On our weight bench, the stand of the arm curl pad slides into the open top of the front post. Please design the collar that guides it there and covers the post's edge.

All heights are from the post's top. The post is 50.8 mm square outside, with a 2 mm wall, and has a 7 mm hole in its left and right sides, centred 12.7 down. The stand is a 41.3 mm square tube. Its M10 knob crosses from rear to front, 37 down; the knob's 18 mm hub reaches through the post's rear wall to the stand. A roller tube blocks the inside of the post from 84 down.

Elbows on the pad push the stand sideways with up to 1.5 kN at the mouth and 1.1 kN near the collar's lower end. The stand is fitted and removed often, and must not scrape paint or rattle. The collar stays on the post when the stand is lifted out. For leg work, with the stand out, the steel arm of the leg lever can swing up against the collar's front top edge. Indoors; 20,000 a year.

Sliding on paint without scraping calls for plastic, and the shape calls for a mould: PP, injection moulded in one piece.

A skirt outside the post carries two barbs, which snap into the 7 mm holes and hold the collar down. Inside, a liner reaches 75 mm into the post, stopping 9 mm above the roller tube. It guides the stand at the mouth and again on four corner pads 12 mm high at its lower end, with 0.25 mm of play a side. The long distance between them keeps the tilt small. Between the two, the liner thins with draft and is open at the corners, so its legs can spring.

A 20 mm slot, front and rear, clears the knob. It runs out at the lower end. Beside it, two pads bear on flats of 2.6 x 12 mm: 1.1 kN gives about 17 MPa, to be tested.

The mouth is pressed harder. Its bore is straight for only 2.2 mm, on legs 26.7 mm wide: 1.5 kN gives about 26 MPa until the plastic beds in, and PP yields at about 30 MPa. This is to be tested too, as is the lever's blow on the front top edge.

Windows in the top, over barbs and corner pads, let the tool form them by a straight pull.

The model, in CadQuery:

```python
"""Post collar."""

from math import copysign, radians, tan
import cadquery as cq

WALL = 2
TUBE = 50.8
CORNER = 6
FIT = 0.5  # play in all, between the skirt and the post
DRAFT = 0.6
RIB_LEAD = 3
GUIDE_PLAY, SEAT_PLAY = 0.25, 0.05  # a side: between a moulded sleeve and a tube, and where a liner's springy legs lie on one
POST_TOP = 582
STAND_KNOB_Z = 545
COLLAR_W, COLLAR_H, COLLAR_WALL = 56.5, 20, 2.2
LINER_L, LINER_LEG, LINER_PAD, LINER_SLOT = 75, 28, 12, 20  # four legs reach into the post: they guide the stand at its mouth, and pads between their ends guide it below
BARB_W = 4
BARB_L = 4
BARB_BITE = 0.6
BARB_Z = -10
STAND_W = 41.275
LINER_BORE, LINER_W = STAND_W + 2 * GUIDE_PLAY, TUBE - 2 * (WALL + SEAT_PLAY)


def rounded_square(size, radius):
    return cq.Sketch().rect(size, size).vertices().fillet(radius)


def block(z, size, radius, height, taper):
    """A rounded square block from z, narrowing by taper a side on its way up or down."""
    lean = abs(height) * tan(radians(taper))
    start = rounded_square(size, radius)
    end = rounded_square(size - 2 * lean, radius - lean).moved(cq.Location((0, 0, height)))
    return cq.Workplane("XY", origin=(0, 0, z)).placeSketch(start, end).loft()


def liner(z, height, taper=DRAFT):
    """Fills the gap between post and stand at z, and thins away from there."""
    bore = block(z, LINER_BORE, 2 * WALL + GUIDE_PLAY, height, -taper)
    return block(z, LINER_W, 2 * WALL, height, taper).cut(bore)


def liner_corners(z, height):
    """The room between the liner's legs."""
    side = (LINER_W - LINER_LEG) / 2 + 0.1
    middle = (LINER_LEG + side) / 2
    return (
        block(z, side, 1, height, -copysign(DRAFT, height))
        .translate((middle, middle, 0))
        .mirror("XZ", union=True)
        .mirror("YZ", union=True)
    )


def collar_windows():
    """Over each pad and each barb the collar is open from above."""
    height = COLLAR_WALL - BARB_Z
    lean = height * tan(radians(DRAFT))
    barb_windows = (
        cq.Workplane("XY", origin=(0, (TUBE - 1) / 2, BARB_Z))
        .rect(BARB_W + 1, 2)
        .workplane(offset=height)
        .rect(BARB_W + 1 + 2 * lean, 2 + 2 * lean)
        .loft()
        .mirror("XZ", union=True)
    )
    return liner_corners(LINER_PAD - LINER_L, LINER_L - LINER_PAD + COLLAR_WALL).union(barb_windows)


collar = (
    cq.Workplane("XY", origin=(0, 0, COLLAR_WALL - COLLAR_H))
    .placeSketch(rounded_square(COLLAR_W, CORNER))
    .extrude(COLLAR_H, taper=DRAFT)
    .faces(">Z")
    .edges()
    .fillet(1.5)
)
collar = collar.cut(block(0, TUBE + FIT, 2 * WALL, -COLLAR_H, -DRAFT))
bore = cq.Workplane("XY").placeSketch(rounded_square(LINER_BORE, 2 * WALL + GUIDE_PLAY)).extrude(COLLAR_WALL)
collar = collar.cut(bore).union(liner(0, -LINER_L))

# a slot in front and behind, for the stand's knob
slot = (
    cq.Workplane("YZ", origin=(0, 0, -LINER_L))
    .slot2D(2 * (LINER_L + STAND_KNOB_Z - POST_TOP) + LINER_SLOT, LINER_SLOT, 90)
    .extrude(TUBE, both=True)
)
collar = collar.cut(slot)

barb = (
    cq.Workplane("YZ")
    .polyline([(TUBE / 2 + y, BARB_Z + z) for y, z in ((-BARB_BITE, 0), (-BARB_BITE, -1), (1, -BARB_L), (1, 0))])
    .close()
    .extrude(BARB_W / 2, both=True)
)
collar = collar.union(barb).union(barb.mirror("XZ"))
collar = collar.cut(collar_windows())

for height, taper in ((-LINER_PAD, DRAFT), (RIB_LEAD, 15)):  # the pads, and their lead-in
    pads = liner(LINER_PAD - LINER_L, height, taper).intersect(liner_corners(LINER_PAD - LINER_L, height))
    collar = collar.union(pads)

result = collar
```
